Chilled air for a row of food cabinets runs along the back of a flat steel wall, and this part forms the channel for it. The wall closes one side. It has four 47.8 mm air holes at 220 mm pitch, all on the channel's centre line, the first 110 mm from the wall's left end; the wall is 879 mm long. The channel passes ribs whose openings reach 103.5 mm back from the wall and are 127 mm high, and 13 mm of insulation must fit round it there. It carries up to 0.054 m³/s, at no more than 7 m/s. The air is damp. 150 a year.

With the wall as its fourth side, the duct needs only three. I fold a U from 1 mm 304 sheet with two bends; its long edges are welded to the wall.

The ribs' openings, less the insulation, leave about 90 mm of depth and 101 mm of height. The U takes 90 x 100 mm outside. Inside it is 89 x 98 mm, or 8,720 mm², so 0.054 m³/s flows at 6.2 m/s, within the limit. A round tube in the same room would have less area and would need a saddle at each air hole.

It is 879 mm long, as the wall is, and has no holes or flanges of its own. The pressure is slight, so 1 mm is enough, and stainless stands the condensation.

CAD program (FreeCAD, mm):

```python
"""Cold duct."""

import FreeCAD as App
import Part
from FreeCAD import Vector

PITCH = 220
THIN = 1
DUCT_HIGH = 100
DUCT_DEEP = 90


def rounded_box(length, deep, high, radius):
    """A box along x, centred on z = 0, with its two long edges at y = deep rounded."""
    box = Part.makeBox(length, deep, high, Vector(0, 0, -high / 2))
    edges = [e for e in box.Edges
             if abs(e.BoundBox.XLength - length) < 0.01 and abs(e.CenterOfMass.y - deep) < 0.01]
    return box.makeFillet(radius, edges)


count = 4
length = count * PITCH - 1

# The inner radius of a bend is THIN
outside = rounded_box(length, DUCT_DEEP, DUCT_HIGH, 2 * THIN)
inside = rounded_box(length, DUCT_DEEP - THIN, DUCT_HIGH - 2 * THIN, THIN)

result = outside.cut(inside)
Part.show(result)
```
